A drone's propeller blade is moulded in glass-filled nylon. Its root is so thick that a solid shot would sink and form voids. Design an insert for the middle of the clockwise blade, which the outer shot will enclose and bond to.

- Datum: the pivot's axis at mid-thickness; the blade points along +x with its leading edge toward -y.
- Eye: 42 mm diameter, 14 mm thick, round an aluminium bush 19 mm in diameter with a groove 3 mm wide and 0.8 mm deep at mid-height.
- Blade at x = 21, 108, 193, 293 and 344 mm: thickness 13, 8.6, 7.8, 6.4 and 5.4 mm; chord 41, 89, 76, 57 and 49 mm; pitch 0, 16, 12, 8.4 and 7.3 degrees. The tip is at 471 mm.
- The insert must stay central while the melt flows round it.
- The blade pulls 7.1 kN at its eye.
- 480 a year.

Cooling time and sink marks follow the thickest wall, so the insert should split it into layers. I make it 30 % of the blade's thickness: 4.2 mm in the eye, with 4.9 mm of skin on either side where there would have been 14 mm. It is moulded from the same PA6-GF30, so that both shots bond and shrink alike.

It ends 343 mm from the pivot, where the blade is thin enough to mould in one. It starts 3 mm behind the leading edge, and its rear edge comes in to 65 % of the chord, since the thin trailing edge needs no filling. So the skin closes round it on all sides.

Six round pips, 3 mm across, stand out to the blade's surface on both faces and hold the insert central in the second mould. In the eye it is moulded round the bush and fills the groove, which locks the two together. The gate is trimmed to a flat at the inner end of the eye, where the skin covers it.

CAD program (FreeCAD, mm):

```python
"""Blade core right."""

import math

import FreeCAD as App
import Part
from FreeCAD import Vector

PIVOT_R = 37
SHANK_R = 58
EYE_R, ROOT_T = 21, 14  # the eye is solid and a little wide, so that the pull of 7.1 kN at top speed is 22 MPa in the nylon beside the bush
EYE_BUSH_D, EYE_BUSH_GROOVE = 19, (3, 0.8)  # width and depth
BLADE = (
    (PIVOT_R, 20.5, 20.5, 13.4, 0), (SHANK_R, 20.5, 20.5, 13, 0), (70, 21, 23, 12, 4), (84, 22, 30, 10.8, 10), (101, 25, 43, 9.6, 15), (122, 29, 52, 9, 16),
    (145, 32, 57, 8.6, 16), (168, 34, 57, 8.4, 15.5), (195, 35, 50, 8.2, 14), (230, 33, 43, 7.8, 12), (280, 29, 36, 7.2, 9.8), (330, 26, 31, 6.4, 8.4),
    (381, 23, 26, 5.4, 7.3), (431, 21, 23, 4.3, 6.6), (472, 18, 19, 3.3, 6.1), (496, 14.5, 15, 2.5, 5.9), (508, 12, 12, 2, 5.8),
)
BLADE_STATIONS = (PIVOT_R, 48, *range(SHANK_R, 470, 14), 478, 493, 508)
BLADE_EDGE, CAMBER = 1, 0.05
CORE_SHARE, CORE_RIM, CORE_R, CORE_CHORD = 0.3, 3, 380, 0.65  # of the thickness; behind the leading edge; its end; its trailing edge as a part of the chord
CORE_GATE_X = -17.5
PIP_D, PIP_RS, PIP_CHORDS = 3, (142, 240, 338), (0.2, 0.5)  # flush pips hold the core in the middle of the second mould


def between(table, x):
    """A smooth curve through the rows (x, value) of a table."""
    k = max(0, min(len(table) - 2, sum(x > row[0] for row in table) - 1))
    (x0, a), (x1, b) = table[k], table[k + 1]
    before, after = table[max(k - 1, 0)], table[min(k + 2, len(table) - 1)]
    p, q, h = (b - before[1]) / (x1 - before[0]), (after[1] - a) / (after[0] - x0), x1 - x0
    t = max(0, min(1, (x - x0) / h))
    return (1 + 2 * t) * (1 - t) ** 2 * a + t * (1 - t) ** 2 * h * p + t * t * (3 - 2 * t) * b + t * t * (t - 1) * h * q


def ease(t):
    t = max(0, min(1, t))
    return t * t * (3 - 2 * t)


FOIL_SPOTS = (0, 0.04, 0.15, 0.33, 0.55, 0.75, 0.92, 1)


def foil_share(radius):
    """The oval shank (0) turns into the aerofoil (1)."""
    return ease((radius - SHANK_R) / 50)


def blade_row(radius):
    return [between([(row[0], row[k]) for row in BLADE], radius) for k in range(1, 5)]


def aerofoil(radius, hand, side, spots=FOIL_SPOTS):
    """The upper (1), lower (-1) or middle (0) line of the blade's section at a radius; spots are parts of the chord, from the leading edge."""
    (lead, trail, thick, angle), foil, points = blade_row(radius), foil_share(radius), []
    for t in spots:
        full = foil * 3.08 * math.sqrt(t) * (1 - t) ** 1.5 + (1 - foil) * math.sqrt(4 * t * (1 - t))
        edge = BLADE_EDGE + (1 - foil) * 2
        z = foil * CAMBER * (lead + trail) * 4 * t * (1 - t) + side * (edge + (thick - edge) * full) / 2
        y = lead - t * (lead + trail)
        points.append(Vector(radius - PIVOT_R, hand * y, z + y * math.tan(math.radians(angle))))
    return points


def foil_line(points):
    curve = Part.BSplineCurve()
    curve.interpolate(Points=points, Parameters=[0, 0.07, 0.18, 0.35, 0.55, 0.74, 0.91, 1])
    return curve.toShape()


def foil_section(radius, hand, share=1, spots=FOIL_SPOTS):
    upper, lower = (aerofoil(radius, hand, s * share, spots) for s in (1, -1))
    return Part.Wire([foil_line(upper), Part.makeLine(upper[-1], lower[-1]), foil_line(lower), Part.makeLine(lower[0], upper[0])])


def loft(sections):
    return Part.makeLoft(sections, True, False, False, 8)


def make_eye(radius, thickness):
    """A disc with a draft of 2 degrees on both sides of its middle."""
    height = thickness / 2
    end_radius = radius - height * math.tan(math.radians(2))
    upper = Part.makeCone(radius, end_radius, height)
    lower = Part.makeCone(end_radius, radius, height, Vector(0, 0, -height))
    eye = upper.fuse(lower)
    eye.rotate(Vector(0, 0, 0), Vector(0, 0, 1), 180)  # the seam lies at the gate
    return eye


def centred_cylinder(radius, height, centre=Vector(0, 0, 0)):
    return Part.makeCylinder(radius, height, centre - Vector(0, 0, height / 2))


def make_eye_bush():
    """Moulded into the blade's eye, which keys into its groove; it spreads the screw's load over twice the width."""
    width, depth = EYE_BUSH_GROOVE
    groove = centred_cylinder(EYE_BUSH_D / 2 + 1, width).cut(centred_cylinder(EYE_BUSH_D / 2 - depth, width))
    return centred_cylinder(EYE_BUSH_D / 2, ROOT_T).cut(groove)


def blade_outside(hand):
    """Its origin is the pivot, and it points along x."""
    return make_eye(EYE_R, ROOT_T).fuse(loft([foil_section(radius, hand) for radius in BLADE_STATIONS]))


def core_blank(hand):
    """The middle layer of the eye and of the thick part of the blade; its pips still stand out."""
    sections = []
    for radius in (r for r in BLADE_STATIONS if r <= CORE_R):
        first = CORE_RIM / sum(blade_row(radius)[:2])
        last = 1 - first + foil_share(radius) ** 2 * (CORE_CHORD - 1 + first)
        sections.append(foil_section(radius, hand, CORE_SHARE, [first + t * (last - first) for t in FOIL_SPOTS]))
    eye = make_eye(EYE_R - CORE_RIM, CORE_SHARE * ROOT_T)
    eye = eye.cut(Part.makeBox(EYE_R, 2 * EYE_R, ROOT_T, Vector(CORE_GATE_X - EYE_R, -EYE_R, -ROOT_T / 2)))
    pips = [centred_cylinder(PIP_D / 2, ROOT_T, spot) for radius in PIP_RS for spot in aerofoil(radius, hand, 0, PIP_CHORDS)]
    return eye.fuse(loft(sections)).multiFuse(pips)


hand = -1

blank, outside, bush = core_blank(hand), blade_outside(hand), make_eye_bush()
core = blank.common(outside).cut(bush)

result = core.removeSplitter()
Part.show(result)
```
